A bottle-top dispenser measures up to 100 ml of acid or solvent by the 93 mm stroke of a ground borosilicate piston, 36.98 mm in diameter and without a seal ring, and this piece is the chamber it runs in. It stands on the floor of a PTFE block (height 0), in a 40.5 mm socket 4.5 mm deep that must grip it; above that a 40 x 2.5 O-ring seals against it in a 44.7 mm gland, up to 7.8 mm, and a plastic jacket surrounds it, narrowing to 41.4 mm at 76.8 mm, under a retaining ring at 145.8 mm. Leakage past the piston must stay well below 1 ml a stroke at 0.2 bar, the pressure may reach 0.5 bar, and the assembled pump is steamed at 121 °C; 8,000 a year.

With no seal ring, the gap itself must seal, and steam must not change it. Borosilicate glass matches the piston's expansion and resists the liquids. The tube is cut from drawn stock, honed to 37 mm and its foot ground in the same holding.

The 0.02 mm play fills with liquid. With the piston raised, about 50 mm of it still seals, and water at 0.2 bar leaks π × 37 × 0.01³ × 0.02 / (12 × 10⁻⁹ × 50) = 3.9 mm³/s if it runs centred. That is about 0.02 ml in 5 s.

The length of 145.5 mm gives the 93 mm stroke with 52.5 mm of the piston still inside, and leaves 0.3 mm under the retaining ring.

The lowest 8.5 mm is ground to 40.74 mm. This grips the socket by 0.24 mm and squeezes the O-ring by 21%. A short taper to 40.04 mm starts it in the socket. At 0.5 bar the taper's tip, the thinnest wall at 1.52 mm, carries 0.05 × 37 / (2 × 1.52) = 0.6 N/mm².

CAD program (CadQuery, mm):

```python
"""Cylinder."""

import cadquery as cq

FLOOR_Z, CYLINDER_TOP = 262.5, 408
SOCKET_D, SOCKET_H, SOCKET_GRIP = 40.5, 4.5, 0.24
GLAND_H = 3
BORE, CYLINDER_D = 37, 41
GLASS_LEAD = (0.35, 1.2)  # taper ground on the cylinder's foot: deep, long


def cylinder_foot():
    """The ground land that takes the socket and the O-ring, from below."""
    r = (SOCKET_D + SOCKET_GRIP) / 2
    return [(r - GLASS_LEAD[0], 0), (r, GLASS_LEAD[1]), (r, SOCKET_H + GLAND_H + 1)]


h, foot = CYLINDER_TOP - FLOOR_Z, cylinder_foot()
result = (
    cq.Workplane("XZ")
    .polyline([(BORE / 2, 0), *foot, (CYLINDER_D / 2, foot[-1][1]), (CYLINDER_D / 2, h), (BORE / 2, h)])
    .close()
    .revolve(360, (0, 0, 0), (0, 1, 0))
)
```
